The pivots of a scissor mechanism run on plain shafts, and something must keep rings and rollers from sliding off the ends.

- Shaft: 35 mm, with an M8 thread 18 mm deep in each end.
- The loose rings are 45 mm across and may have up to 0.5 mm of end play.
- At one pivot a steel wall passes 8.5 mm beyond the shaft's end. An inductive switch, flush in that wall, must detect the arriving cap; its range on steel is 6 mm.
- Side load under 500 N; slow turning, indoors.
- It must come off with a hand key for service. Beside the wall, where no key gets in, the shaft is first taken out with its arms.
- One shape for every shaft end: 480 a year.

The wall and the switch leave a narrow window: the cap must stand out more than 2.5 mm to be detected and less than 8.5 mm to pass. At 6 mm thick it leaves a gap of 2.5 mm, well inside the switch's range.

Nothing may stand proud of that face, so the cap is held by one countersunk M8 screw, whose head takes about 5 of the 6 mm. Medium thread locker keeps the turning rings from working it loose, and a hand key still undoes it. At 46 mm across, the cap covers the 45 mm rings completely.

The switch needs steel to reach its full range, which rules out aluminium. C45 turned from bar is cheap and stiff enough for the small side load. A 1 mm chamfer takes off the outer edge. The disc has no other features, so it fits any shaft end.

The part in OpenSCAD (millimetres):

```openscad
// End cap.

$fn = 96;

CLEARANCE = 9;  // hole for an M8 screw
COUNTERSINK = 2.24;  // ISO 10642 head, in screw diameters
END_CAP = [46, 6];

size = 8;
chamfer = 1;
eps = 0.01;

// A screw hole down from z = 0, with a 90 degree countersink.
module countersink(size, depth) {
    head = COUNTERSINK * size / 2;
    translate([0, 0, -depth - eps])
        cylinder(d = CLEARANCE, h = depth + 2 * eps);
    translate([0, 0, size / 2 - head])
        cylinder(r1 = size / 2, r2 = head + eps, h = head - size / 2 + eps);
}

module end_cap(d, t) {
    difference() {
        rotate_extrude()
            polygon([
                [0, 0],
                [d / 2, 0],
                [d / 2, t - chamfer],
                [d / 2 - chamfer, t],
                [0, t]
            ]);
        translate([0, 0, t])
            countersink(size, t);
    }
}

end_cap(END_CAP[0], END_CAP[1]);
```
